We need the piece that holds a 200 mm silicon wafer by the middle of its back in a prealigner. One sits on a turning spindle, one on a lift table; that makes 120 a year.

Take the hub's flat top face, on the shaft's axis, as datum. The hub is 28 mm across, with three 3.4 mm through holes evenly spaced on a 19 mm circle, counterbored from below for M3 heads. A 7.98 mm shaft stands up to 6 mm above the face. Vacuum at -80 kPa comes up its 4.2 mm bore, and the joint must not leak. The wafer's underside lies 8 mm above the datum.

Grip the 0.053 kg wafer with at least 50 N, without scratching it. The drive is rated to put 0.18 N·m through the joint with the hub. The piece also rises through the middle of a 62 mm wide slot; keep 10 mm clear on each side. Clean room, 20 to 25 °C.

Grip comes from the area under vacuum. The 4.5 mm centre hole alone would give 1.3 N (0.08 MPa x 15.9 mm²), so the top is dished 30 mm across: 0.08 x 707 mm² = 57 N. The dish is a shallow cone, 0.2 mm deep at the centre. Outside it a flat ring 1.7 mm wide carries and seals the wafer.

At 34 mm across, the chuck passes the slot with 14 mm on each side.

Acetal is softer than silicon and turns cleanly from rod, without a mould. Threads cut in it would wear, so three 4 mm holes, 5 mm deep, take M3 brass inserts, and screws from below draw the chuck onto the hub. About 2.9 mm of acetal remains above them.

The shaft enters a reamed 8 mm socket, 6 mm deep. At its mouth, a 9.6 mm recess 1.4 mm deep holds an O-ring of 1 mm cord, squeezed by about 19% in the 0.81 mm gap round the shaft. The hub's face closes the recess.

The part in CadQuery (millimetres):

```python
"""Chuck."""

import cadquery as cq

INSERT_M3 = (3, 4, 4)  # thread, diameter, length
CHUCK_D = 34
CHUCK_H = 8
CHUCK_HOLE = 4.5
CHUCK_SOCKET = 6
CHUCK_DISH = (30, 0.2)  # spreads the vacuum under the wafer
CHUCK_GROOVE = (9.6, 1.4)
HUB_HOLES = (19, 3, -45)  # bolt circle diameter, count, first angle
SPINDLE_D = 8

socket = cq.Workplane("XY").circle(SPINDLE_D / 2).extrude(CHUCK_SOCKET)
groove = cq.Workplane("XY").circle(CHUCK_GROOVE[0] / 2).extrude(CHUCK_GROOVE[1])
bore = cq.Workplane("XY").circle(CHUCK_HOLE / 2).extrude(CHUCK_H)
dish = (
    cq.Workplane("XZ")
    .polyline([(0, CHUCK_H), (CHUCK_DISH[0] / 2, CHUCK_H), (0, CHUCK_H - CHUCK_DISH[1])])
    .close()
    .revolve(360, (0, 0), (0, 1))
)
hub_holes = (
    cq.Workplane("XY")
    .polarArray(HUB_HOLES[0] / 2, HUB_HOLES[2], 360, HUB_HOLES[1])
    .circle(INSERT_M3[1] / 2)
    .extrude(INSERT_M3[2] + 1)
)

result = (
    cq.Workplane("XY")
    .circle(CHUCK_D / 2)
    .extrude(CHUCK_H)
    .edges("%CIRCLE")
    .chamfer(0.3)
    .cut(socket)
    .cut(groove)
    .cut(bore)
    .cut(dish)
    .cut(hub_holes)
)
```
